Rain and spray must stay out of a boat's battery well when its hatch is shut. The well's mouth fits within 43.6 x 122.6 mm with 8 mm corners, in a flat ledge 138 mm long. A rib under the hatch, 1.2 mm wide, follows that outline 1.1 mm outside it and stops 1.3 mm above the ledge. Measured from the mouth's centre, 6 mm magnets stand proud of the ledge 24 mm to the outer side and 65 mm to each end; hinge lugs begin 28.3 mm to the inner side. Only those magnets hold the hatch down, so the seal must yield easily. Each boat has two wells, port and starboard, which makes 8,000 seals a year.

A weak closing force asks for soft foam, not solid rubber. Its cells must be closed: open ones, squeezed this little, would soak up rain and pass it into the well. The seal is die cut from 2 mm sheet and glued to the ledge. The rib squeezes it to 1.3 mm, by about a third.

The opening repeats the 43.6 x 122.6 mm outline, so no foam hangs into the battery's way. Outside it measures 56 x 135 mm, a band 6.2 mm wide that leaves room for glue and for a rib slightly out of place. It stays 0.3 mm clear of the hinge lugs.

The corners are cut off at a slant, 0.9 mm clear of the magnets. That leaves 3.6 mm of foam there, still wider than the rib's path. Only two corners meet magnets, but all four are cut, so one piece fits either well and either way round.

The part in CadQuery (millimetres):

```python
"""Hatch seal. Foam, pressed by the hatch's rib"""

import cadquery as cq

BAY_L = 122.6
BAY_W = 43.6
BAY_R = 8
MAGNET_U = 24
MAGNET_Y = 65


def both_sides(half):
    return [*half, *((-x, y) for x, y in reversed(half))]


SEAL_SIZE = (BAY_W + 12.4, BAY_L + 12.4)
SEAL_CORNER = [(SEAL_SIZE[0] / 2, MAGNET_Y - 8.5), (MAGNET_U - 9, SEAL_SIZE[1] / 2)]  # cut back from the magnets
SEAL_OUTLINE = both_sides([*((x, -y) for x, y in reversed(SEAL_CORNER)), *SEAL_CORNER])

bay = cq.Workplane("XY").rect(BAY_W, BAY_L).extrude(2).edges("|Z").fillet(BAY_R)

seal = (
    cq.Workplane("XY")
    .polyline(SEAL_OUTLINE)
    .close()
    .extrude(2)
    .edges("|Z")
    .fillet(2)
    .cut(bay)
)

result = seal
```
